Background: an electronics box in an outdoor robot is opened only for service and has to keep spray out when shut. Its cover is wanted, 100 a year.

Seen from above, with the box's middle as zero:

- The box has a flat rim of four flanges, 390 × 320 mm overall with open outer corners, round an opening of 347 × 277 mm.
- M4 nuts sit in the rim at x = ±50 and ±150 with y = ±151, and at x = ±186 with y = 0 and ±100.
- A foam gasket, 3 mm thick and 390 × 320 mm outside with R20 corners, lies on the rim. A 2 mm spacer of 10 mm diameter at each nut limits its squeeze.
- Frame beams stand at y = ±169, and the robot's deck is 35 mm above the rim.
- Nothing rests on the cover; it only has to press the foam evenly.
- The box is bare aluminium.

A flat sheet is all this cover needs: the rim is flat, the spacers set the foam's squeeze from 3 to 2 mm, and no load rests on top. It is laser-cut from 1.5 mm 5052, with no fold, so one cut finishes it.

The outline repeats the gasket's, 390 × 320 mm with R20 corners, so the foam is covered to its edge. That leaves 9 mm to the frame beams on each side, enough to lift the cover straight out.

Fourteen 4.5 mm holes match the nuts. They are never more than 100 mm apart, which keeps thin sheet from bowing far between screws. The 0.5 mm of play lets all the screws start although the rim is a folded part. Each hole is smaller than its 10 mm spacer, so the screw clamps metal on metal and cannot overpress the foam.

Aluminium matches the box, so cover and rim do not corrode each other.

The model, in CadQuery:

```python
"""Box lid."""

import cadquery as cq

THIN = 1.5
BOX_X = 175
BOX_Y = 140
BOX_FLANGE = 20
LID_SCREWS = [(x, s * (BOX_Y + 11)) for x in (-150, -50, 50, 150) for s in (-1, 1)] + [(s * (BOX_X + 11), y) for y in (-100, 0, 100) for s in (-1, 1)]
CLEAR = {3: 3.4, 4: 4.5, 5: 5.5, 6: 6.6, 8: 9}

lid = (
    cq.Workplane("XY")
    .rect(2 * (BOX_X + BOX_FLANGE), 2 * (BOX_Y + BOX_FLANGE))
    .extrude(THIN)
    .edges("|Z")
    .fillet(20)
    .cut(cq.Workplane("XY").pushPoints(LID_SCREWS).circle(CLEAR[4] / 2).extrude(THIN))
)

result = lid
```
